The hydraulic damper of a prosthetic knee needs a lower end that closes its gas reservoir and carries its pivot. Heights run up the damper from the pivot axis.

- Pivot: 8 mm pin in two flanged bushes, 10 mm outside and 8.5 mm long, in an eye 26 mm wide.
- Damper body: flat end at 16 mm, 33 mm deep and 30 mm wide, with sides that bulge to 33 mm in the middle. A 28 mm recess runs up to 19.5 mm, then a 24 mm reservoir.
- Rubber bladder: its 2 mm flange lies in the recess against the step at 19.5 mm and must be squeezed 0.4 mm. Its bore is 21.2 mm.
- Gas filler: M5 from the rear, on a 9 mm sealing ring.
- Shank: cheeks 28.4 mm apart up to 5 mm above the pivot, opening to 38 mm at 11 mm.

The piston's thrust is 9.8 kN, downward, while the knee bends. While it straightens, oil at up to 200 bar over the piston, on 412 mm² round the rod, pulls the body upward with up to 8.2 kN. Gas is at 12 bar, about 23 bar with the rod in. It must not turn on the body. Yearly need: 1,500.

Thrust goes straight from the body's end face through the flange into the eye, so while the knee bends, the fasteners see only the gas: 2.3 MPa × 616 mm² = 1.4 kN. Four M3 screws share it at about 350 N each, and they also fix the eye's direction. While the knee straightens, they alone hold the body down, against 8.2 + 1.4 = 9.6 kN, or 2.4 kN each. That takes class 10.9, whose proof load is 5.03 mm² × 830 MPa = 4.2 kN, tightened to about 3 kN each so that the flange stays shut.

I turn the pilot and gas room from 7075-T6, then mill the flange, eye and pad.

- The bushes press on their seats with 9,817 / (2 × 8.5 × 10) = 58 MPa.
- The pilot ends at 17.9 mm. That leaves 1.6 mm for the 2 mm rubber flange, and metal contact at the flange sets the squeeze. A 21 mm nose inside keeps the rubber from creeping inward.
- An 18 mm bore, 9 mm deep, adds gas volume and leaves 5.5 mm of metal over the eye's bore.
- A pad behind the eye extends the flange's rear face downward, which gives the filler's sealing ring a full seat.

The model, in CadQuery:

```python
"""Base cap. Four screws square its eye to the damper body and draw its flange home, which sets the squeeze of the bladder's bead."""

import math
import cadquery as cq

PITCH = {1.6: 0.35, 2: 0.4, 2.5: 0.45, 3: 0.5, 5: 0.8, 6: 1, 8: 1.25, 10: 1.5}
LEAD = 0.5  # lead-in of bores and shaft ends
EYE_BUSH_D = 10
BARREL_D = 33
BARREL_BOTTOM = 16
TANK_D = 24
TANK_Z = 19.5
BLADDER_T = 1
PILOT_D, BEAD_T, BEAD_SQUEEZE = 28, 2, 0.4
BLOCK_W = 30
BASE_EYE_W, BASE_EYE_R, BASE_FLANGE_Z, BASE_PAD_Z, BASE_CORNER_R, GAS_D, GAS_FLOOR = 26, 8, 9, 5, 4, 18, 10.5
BASE_SCREW = 3
BASE_SCREW_AT = (11, 12.5)
BASE_SCREW_Z = 12
CHARGE_THREAD = 5
CHARGE_L = 7


def tan(degrees):
    return math.tan(math.radians(degrees))


def tapped(d, depth, point=140):
    """A blind thread along -y from the origin, with its core hole two pitches deeper."""
    pitch = PITCH[d]
    core_r = (d - pitch) / 2
    core_depth = depth + 2 * pitch
    return (
        cq.Workplane("XY")
        .polyline([
            (0, 0),
            (d / 2, 0),
            (d / 2, -depth),
            (core_r, -depth),
            (core_r, -core_depth),
            (0, -core_depth - core_r / tan(point / 2)),
        ])
        .close()
        .revolve(360, (0, 0, 0), (0, 1, 0))
    )


def pad():
    """The pad behind the eye, whose face is the seat of the gas filler's seal."""
    half = (BARREL_BOTTOM - BASE_PAD_Z) / 2
    right = [(BASE_EYE_W / 2, -BASE_EYE_R), (BASE_EYE_W / 2, BASE_EYE_R), (half, BASE_EYE_R), (half, BARREL_D / 2)]
    left = [(-x, y) for x, y in reversed(right)]
    inner_corners = cq.selectors.BoxSelector(
        (-half - 1, BASE_EYE_R - 1, BASE_PAD_Z), (half + 1, BASE_EYE_R + 1, BASE_FLANGE_Z)
    )
    return (
        cq.Workplane("XY", origin=(0, 0, BASE_PAD_Z))
        .polyline(right + left)
        .close()
        .extrude(BASE_FLANGE_Z - BASE_PAD_Z)
        .edges(inner_corners)
        .fillet(3.2)
    )


nose = TANK_Z - BEAD_T + BEAD_SQUEEZE
pilot_r = (PILOT_D - 0.05) / 2
lip_r = (TANK_D - 2 * BLADDER_T - 1) / 2  # keeps the bead from creeping inward

flange = (
    cq.Workplane("XY", origin=(0, 0, BASE_FLANGE_Z))
    .rect(BLOCK_W, BARREL_D)
    .extrude(BARREL_BOTTOM - BASE_FLANGE_Z)
    .edges("|Z")
    .fillet(BASE_CORNER_R)
)

spigot = (
    cq.Workplane("XZ")
    .polyline([
        (0, BARREL_BOTTOM),
        (pilot_r, BARREL_BOTTOM),
        (pilot_r, nose - 0.3),
        (pilot_r - 0.3, nose),
        (lip_r, nose),
        (lip_r, TANK_Z - LEAD),
        (lip_r - LEAD, TANK_Z),
        (0, TANK_Z),
    ])
    .close()
    .revolve(360, (0, 0, 0), (0, 1, 0))
)

eye = (
    cq.Workplane("YZ")
    .moveTo(-BASE_EYE_R, BASE_FLANGE_Z)
    .lineTo(-BASE_EYE_R, 0)
    .threePointArc((0, -BASE_EYE_R), (BASE_EYE_R, 0))
    .lineTo(BASE_EYE_R, BASE_FLANGE_Z)
    .close()
    .extrude(BASE_EYE_W / 2, both=True)
)

# gas room under the bladder
gas_room = (
    cq.Workplane("XZ")
    .polyline([
        (0, GAS_FLOOR),
        (GAS_D / 2, GAS_FLOOR),
        (GAS_D / 2, TANK_Z - LEAD),
        (GAS_D / 2 + LEAD, TANK_Z),
        (0, TANK_Z),
    ])
    .close()
    .revolve(360, (0, 0, 0), (0, 1, 0))
)

charge_port = tapped(CHARGE_THREAD, CHARGE_L + 3).translate((0, BARREL_D / 2, (BASE_PAD_Z + BARREL_BOTTOM) / 2))

eye_bore = (
    cq.Workplane("XY")
    .polyline([
        (-BASE_EYE_W / 2, 0),
        (-BASE_EYE_W / 2, EYE_BUSH_D / 2 + LEAD),
        (-BASE_EYE_W / 2 + LEAD, EYE_BUSH_D / 2),
        (BASE_EYE_W / 2 - LEAD, EYE_BUSH_D / 2),
        (BASE_EYE_W / 2, EYE_BUSH_D / 2 + LEAD),
        (BASE_EYE_W / 2, 0),
    ])
    .close()
    .revolve(360, (0, 0, 0), (1, 0, 0))
)

cap = (
    flange.union(spigot)
    .union(eye)
    .union(pad())
    .cut(gas_room)
    .cut(charge_port)
    .cut(eye_bore)
    .copyWorkplane(cq.Workplane("XY", origin=(0, 0, BASE_FLANGE_Z)).workplane(invert=True))
    .rarray(2 * BASE_SCREW_AT[0], 2 * BASE_SCREW_AT[1], 2, 2)
    .cboreHole(BASE_SCREW + 0.2, 2 * BASE_SCREW, BASE_SCREW_Z - BASE_FLANGE_Z, BARREL_BOTTOM - BASE_FLANGE_Z)
)

result = cap
```
